The body of a rotary platform, in an 85 mm wide frame, carries a turning table with 500 N axial load and 20 N m tilt; 1,200 are needed a year for dry indoor machines. From the mounting face (z = 0) and table axis it meets M6 bolts at (±35, ±35), 5 mm dowels at (39, -29) and (-39, 29), a standing ring's 46 mm foot at z = 7 with six M3 screws from below on a 40 mm circle, a 33 mm cable passage, a 79.1 mm gear at z = 5 to 14, and an 81 x 5 mm seal with its top at z = 22. On the input axis, y = -46.5, a 17.1 mm pinion reaches z = 14.5 and a bearing block's 41 mm spigot enters 7.5 mm, adjustable 0.2 mm each way along y against 404 N, with M4 screws at x = ±25, y = -37 and -56; a home switch needs two M2.5 threads at (±7, -48.5).

The seats must share one axis, and a casting would still need all of them cut, so at 1,200 a year I mill the housing from 6061-T6 plate in three set-ups and anodise it.

- An 11 mm base plate carries bolts and dowels. The wall above is 91 mm round, cut flat at 85 mm, which leaves 2 mm beside the seal. R6 scallops clear the bolt heads.
- The 80 mm pocket leaves 0.45 mm round the gear, and its floor lies 0.5 mm below it. A 50 mm boss rises inside the gear to hold the standing ring's seat.
- A tongue 60 mm wide reaches out over the input. Its slot is 41 mm wide and 41.4 mm long, so the spigot slides only toward or away from the gear. An M4 thread in the tongue's end takes the screw that pushes it and resists the 404 N.
- The underside is relieved by 0.5 mm, so that it bears on its corners and round the tongue.

CAD program (CadQuery, mm):

```python
"""Housing."""

import math
import cadquery as cq

EDGE = 0.3  # broken edges and the mouths of holes
DRILL_POINT = 140
PITCH = {2.5: 0.45, 3: 0.5, 4: 0.7}  # ISO metric coarse threads
CLEARANCE = {2.5: 2.7, 3: 3.4, 4: 4.5}
COUNTERBORE = {3: 6, 4: 7.5}
RUN_OUT = 2.5  # pitches of drilled hole beyond a thread
CENTRES = 46.5  # output axis to input axis
THROUGH_BORE = 33
FRAME = 85
FRAME_CORNER = 5
PLATE_H = 11
HOUSING_H = 22
WALL_D = 91
SCALLOP_R = 6  # room for the heads of the mounting bolts
BOSS_R = 14
BOSS_BLEND = 8
BOLT_SQUARE, BOLT_HOLE = 70, 6.5  # M6 mounting bolts
DOWEL_D = 5  # H7, for ISO 8734 pins
BASE_DOWEL_X, BASE_DOWEL_Y = 39, 29
PAD, RELIEF = 20, 0.5  # the underside bears on its corners and round the tongue
SENSOR_M, SENSOR_SPAN, SENSOR_Y, SENSOR_DEPTH = 2.5, 14, 48.5, 4
SET_SCREW_M, SET_SCREW_Z = 4, 4.5  # backlash screw
GEAR_POCKET_D, FLOOR_Z = 80, 4.5
SEAT_BOSS_D, SEAT_BOSS_Z = 50, 9
SEAT_D, SEAT_Z = 46, 7  # H7 seat of the inner ring
PINION_POCKET_D, PINION_POCKET_Z = 20, 15
SLOT_W, SLOT_Z, ADJUST = 41, 8, 0.2  # the bearing block slides ADJUST each way in this slot
SEAL_W = 5
OUTER_SEAL_D = 81
INNER_M = 3
INNER_SCREWS = 6
INNER_CIRCLE = 40
HEAD_POCKET = 3.3  # depth for an M3 head
BLOCK, BLOCK_CORNER = 60, 4
SEAM = 0.2  # mouths of the home switch's threads
BLOCK_M = 4
BLOCK_SCREW_X = 25
BLOCK_SCREW_Y = 9.5
BLOCK_THREAD_DEPTH = 7.6

BOLTS = [(sx * BOLT_SQUARE / 2, sy * BOLT_SQUARE / 2) for sx, sy in ((1, 1), (-1, 1), (-1, -1), (1, -1))]
BASE_DOWELS = [(s * BASE_DOWEL_X, -s * BASE_DOWEL_Y) for s in (1, -1)]
SENSOR_HOLES = [(s * SENSOR_SPAN / 2, -SENSOR_Y) for s in (1, -1)]


def point_length(d):
    return d / 2 / math.tan(math.radians(DRILL_POINT / 2))


def drill_depth(m, thread_depth):
    return thread_depth + RUN_OUT * PITCH[m]


def turned(points):
    """A piece turned about Z; points are (radius, height)."""
    return cq.Workplane("XZ").polyline(points).close().revolve(360, (0, 0, 0), (0, 1, 0))


def through_hole(d):
    """A hole through the plate, with a chamfered mouth at each end."""
    r = d / 2
    return turned([
        (0, 0), (r + EDGE, 0), (r, EDGE), (r, PLATE_H - EDGE), (r + EDGE, PLATE_H), (0, PLATE_H),
    ]).val()


def tapped_hole(m, depth, mouth=EDGE):
    """A thread with a chamfered mouth, down from the origin, and the drilled hole beyond it."""
    r, drill_r, drilled = m / 2, (m - PITCH[m]) / 2, drill_depth(m, depth)
    return turned([
        (0, 0), (r + mouth, 0), (r, -mouth), (r, -depth), (drill_r, -depth),
        (drill_r, -drilled), (0, -drilled - point_length(2 * drill_r)),
    ]).val()


def upright_at(x, y):
    """Picks the upright edges at (x, y) and (-x, y)."""
    return lambda e: math.dist((abs(e.Center().x), e.Center().y), (x, y)) < 0.01


EDGE_STOP = 24  # the plate's top edge stays sharp this far each way from the middle of the wall's flats
WALL_H = HOUSING_H - PLATE_H

wall = (
    cq.Workplane(origin=(0, 0, PLATE_H))
    .circle(WALL_D / 2)
    .extrude(WALL_H)
    .intersect(
        cq.Workplane(origin=(0, (FRAME - WALL_D) / 2, PLATE_H)).rect(FRAME, WALL_D).extrude(WALL_H)
    )
    .union(
        cq.Workplane(origin=(0, -CENTRES, PLATE_H))
        .transformed(rotate=(0, 0, 90))
        .circle(BOSS_R)
        .extrude(WALL_H)
    )
    .edges("|Z")
    .filter(lambda e: -CENTRES < e.Center().y < BOSS_R - CENTRES)
    .fillet(BOSS_BLEND)
    .cut(cq.Workplane(origin=(0, 0, PLATE_H)).pushPoints(BOLTS).circle(SCALLOP_R).extrude(WALL_H))
    .faces(">Z")
    .edges()
    .chamfer(EDGE)
)

block = (
    cq.Workplane(origin=(0, -CENTRES, 0))
    .rect(BLOCK, BLOCK)
    .extrude(PLATE_H)
    .edges("|Z")
    .fillet(BLOCK_CORNER)
)
plate = (
    cq.Workplane()
    .rect(FRAME, FRAME)
    .extrude(PLATE_H)
    .edges("|Z")
    .fillet(FRAME_CORNER)
    .union(block)
    .edges("|Z")
    .filter(upright_at(BLOCK / 2, -FRAME / 2))
    .fillet(FRAME_CORNER)
    .faces("|Z")
    .edges()
    .chamfer(EDGE)
)

relief = (
    cq.Workplane()
    .rect(FRAME + 2 * PAD, FRAME - 2 * PAD)
    .extrude(RELIEF)
    .union(
        cq.Workplane(origin=(0, (FRAME / 2 + PAD) / 2, 0))
        .rect(FRAME - 2 * PAD, FRAME / 2 + PAD)
        .extrude(RELIEF)
    )
    .edges("|Z")
    .filter(upright_at(FRAME / 2 - PAD, FRAME / 2 - PAD))
    .fillet(FRAME_CORNER)
)

upper_half = cq.Workplane(origin=(0, 0, PLATE_H / 2))
housing = (
    plate
    .union(upper_half.box(FRAME, 2 * EDGE_STOP, PLATE_H / 2, centered=(True, True, False)))
    .union(upper_half.box(2 * EDGE_STOP, FRAME, PLATE_H / 2, centered=(True, True, False)))
    .union(wall)
    .cut(relief)
)

# Seal bore, gear pocket, seat of the inner ring and through bore
seal_r, seal_z, seat_r, bore_r = OUTER_SEAL_D / 2, HOUSING_H - SEAL_W, SEAT_D / 2, THROUGH_BORE / 2
housing = housing.cut(turned([
    (0, HOUSING_H), (seal_r + EDGE, HOUSING_H), (seal_r, HOUSING_H - EDGE), (seal_r, seal_z), (GEAR_POCKET_D / 2, seal_z),
    (GEAR_POCKET_D / 2, FLOOR_Z), (SEAT_BOSS_D / 2, FLOOR_Z), (SEAT_BOSS_D / 2, SEAT_BOSS_Z), (seat_r + EDGE, SEAT_BOSS_Z),
    (seat_r, SEAT_BOSS_Z - EDGE), (seat_r, SEAT_Z), (bore_r, SEAT_Z), (bore_r, RELIEF + EDGE), (bore_r + EDGE, RELIEF), (0, RELIEF),
]))

# Slot for the bearing block and room for the pinion
input_axis = cq.Workplane(origin=(0, -CENTRES, 0))
housing = (
    housing
    .cut(input_axis.slot2D(2 * ADJUST + SLOT_W, SLOT_W, 90).extrude(SLOT_Z))
    .edges("<Z")
    .filter(lambda e: (e.Center() - cq.Vector(0, -CENTRES, 0)).Length < SLOT_W / 2 + 1)
    .chamfer(EDGE)
    .cut(input_axis.circle(PINION_POCKET_D / 2).extrude(PINION_POCKET_Z))
)

# Inner ring screws: their head pockets open into the bore
head_d = COUNTERBORE[INNER_M]
housing = housing.cut(
    cq.Workplane()
    .polarArray(INNER_CIRCLE / 2 - head_d / 2, 90, 360, INNER_SCREWS)
    .slot2D(2 * head_d, head_d)
    .extrude(RELIEF + HEAD_POCKET)
).cut(
    cq.Workplane()
    .polarArray(INNER_CIRCLE / 2, 90, 360, INNER_SCREWS)
    .circle(CLEARANCE[INNER_M] / 2)
    .extrude(SEAT_Z)
)

block_underside = cq.Workplane(cq.Plane((0, -CENTRES, 0), (1, 0, 0), (0, 0, -1)))
block_thread = tapped_hole(BLOCK_M, BLOCK_THREAD_DEPTH)
housing = (
    housing.copyWorkplane(block_underside)
    .rarray(2 * BLOCK_SCREW_X, 2 * BLOCK_SCREW_Y, 2, 2)
    .cutEach(lambda loc: block_thread.moved(loc), True)
)

bolt_hole, dowel_hole = through_hole(BOLT_HOLE), through_hole(DOWEL_D)
housing = (
    housing.copyWorkplane(cq.Workplane("XY"))
    .pushPoints(BOLTS)
    .cutEach(lambda loc: bolt_hole.moved(loc), True)
    .copyWorkplane(cq.Workplane("XY"))
    .pushPoints(BASE_DOWELS)
    .cutEach(lambda loc: dowel_hole.moved(loc), True)
)

sensor_thread = tapped_hole(SENSOR_M, SENSOR_DEPTH, mouth=SEAM)
housing = (
    housing.copyWorkplane(cq.Workplane("XY", origin=(0, 0, HOUSING_H)))
    .pushPoints(SENSOR_HOLES)
    .cutEach(lambda loc: sensor_thread.moved(loc), True)
)

housing = (
    housing.copyWorkplane(cq.Workplane("XZ", origin=(0, -CENTRES - BLOCK / 2, SET_SCREW_Z)))
    .cskHole(SET_SCREW_M, SET_SCREW_M + 2 * EDGE, 90, depth=(BLOCK - SLOT_W) / 2 + 1)
)

result = housing
```
